This float lies on the deck along the starboard side of an underwater vehicle, and a vertical thruster works inside it. It must give at least 5.5 kg of net lift at 200 m in fresh water. Ten a year.

Datum: deck top under the float's middle; x forward, y inboard.

- A side plate's inner face is at y -75. M8 screws come through it at x ±115 and ±320, 48 mm up.
- Neighbouring floats begin at y 77. From x 276 forward, an upright plate on the deck begins at y 76.
- Thruster: axis at x 0, y -5; 122 mm across, from 28 to 92 mm up. It needs water above and below.
- Its bracket stands on the deck from x 64 to 134, 44 mm wide and 74 mm high, centred on y -5.
- M8 tie rods rise at x ±260, y 0. The aft one's cap has a 14 mm boss that reaches down into the float.
- A beacon's base is held on top, 100 mm up, by M8 screws at x -208 and -132, y 5.

Lift sets the size. A block of 724 x 150 x 100 mm holds 10.9 litres, and about 9.1 remain after the cut-outs. Rigid closed-cell foam of 300 kg/m³ then lifts 9.1 x 0.7 = 6.4 kg. Routing from block needs no mould, and a painted skin protects the cells.

The thruster gets a 130 mm well right through, 4 mm clear all round. This leaves only 5 mm of foam outboard. The side plate backs that wall, but it needs care in handling. A pocket of 90 x 54 mm, 82 mm high, opens into the well from below and clears the bracket, so the top stays closed over it.

Foam cannot hold an M8 thread. Each of the six screws therefore gets a 16.25 mm seat, 30 mm deep, for a bonded metal insert. The rod holes are 15 mm, to take the cap's boss. Upright corners are rounded to 7 mm, and the top edges have 5 mm chamfers, because sharp foam edges chip.

Beside the well the outboard top edge stays square from x -40 to 40, which keeps the full 5 mm of wall up to the top. A chamfer there would take all of it: at x 0 the foam would end in a feather edge, which would chip. Beyond x ±40 the wall is over 18 mm thick, and can spare the chamfer.

The model, in FreeCAD:

```python
"""Starboard float."""

import FreeCAD as App
import Part
from FreeCAD import Vector

SIDES = (-1, 1)  # starboard, port
UP = Vector(0, 0, 1)
PLATE_T = 15
INSIDE = 285
DECK_Z = 315
DECK_TOP = DECK_Z + PLATE_T
FLOAT_L, FLOAT_W, FLOAT_H, FLOAT_EDGE = 724, 150, 100, 5
FLOAT_Y = INSIDE - FLOAT_W / 2
WELL_D = 130
WELL_EDGE = 80  # length of the outboard top edge that stays square beside the well
HEAVE_Y = 215
WELL_POCKET = (95, 90, 54, 82)  # x, length, width, height of the room for the thruster's bracket
SIDE_SCREWS, SIDE_SCREW_Z = (-320, -115, 115, 320), 378
INSERT_L = 30
INSERT_SEAT = 16.25
ROD_X = 260
ROD_HOLE = 15
BEACON_AT = (-170, -205)
BEACON_SCREW = 38


def level(points, z, way=UP):
    """Places on a level face that looks the given way."""
    return [(Vector(x, y, z), way) for x, y in points]


def holes(part, spots, d, depth):
    for origin, way in spots:
        part = part.cut(Part.makeCylinder(d / 2, depth, origin, way * -1))
    return part


def float_inserts(side):
    """Seats of the bonded inserts in a long float, whose origin lies under its middle."""
    spots = [(Vector(x, side * FLOAT_W / 2, SIDE_SCREW_Z - DECK_TOP), Vector(0, side, 0)) for x in SIDE_SCREWS]
    return spots + (level([(BEACON_AT[0] + s * BEACON_SCREW, BEACON_AT[1] + FLOAT_Y) for s in SIDES], FLOAT_H) if side < 0 else [])


def rounded_box(x0, x1, y0, y1, height, radius):
    """A box on the ground with rounded upright edges."""
    box = Part.makeBox(x1 - x0, y1 - y0, height, Vector(x0, y0, 0))
    upright = [e for e in box.Edges if abs(e.CenterOfMass.z - height / 2) < 0.01]
    return box.makeFillet(radius, upright)


def foam_block(x0, x1, y0, y1, height):
    block = rounded_box(x0, x1, y0, y1, height, FLOAT_EDGE + 2)
    top = [e for e in block.Edges if e.CenterOfMass.z > height - 0.01]
    return block.makeChamfer(FLOAT_EDGE, top)


side = -1

well = side * (HEAVE_Y - FLOAT_Y)
long_float = foam_block(-FLOAT_L / 2, FLOAT_L / 2, -FLOAT_W / 2, FLOAT_W / 2, FLOAT_H)
filler = Part.makeBox(
    WELL_EDGE, 2 * FLOAT_EDGE, 2 * FLOAT_EDGE,
    Vector(-WELL_EDGE / 2, side * (FLOAT_W / 2 - FLOAT_EDGE) - FLOAT_EDGE, FLOAT_H - 2 * FLOAT_EDGE),
)
long_float = long_float.fuse(filler).removeSplitter()  # fills the chamfer, which would take the whole wall beside the well
long_float = holes(long_float, level([(0, well)], FLOAT_H), WELL_D, FLOAT_H)
long_float = holes(long_float, level([(s * ROD_X, 0) for s in SIDES], FLOAT_H), ROD_HOLE, FLOAT_H)
pocket_x, pocket_l, pocket_w, pocket_h = WELL_POCKET
long_float = long_float.cut(rounded_box(
    pocket_x - pocket_l / 2, pocket_x + pocket_l / 2,
    well - pocket_w / 2, well + pocket_w / 2,
    pocket_h, 10,
))
long_float = holes(long_float, float_inserts(side), INSERT_SEAT, INSERT_L)

result = long_float
Part.show(result)
```
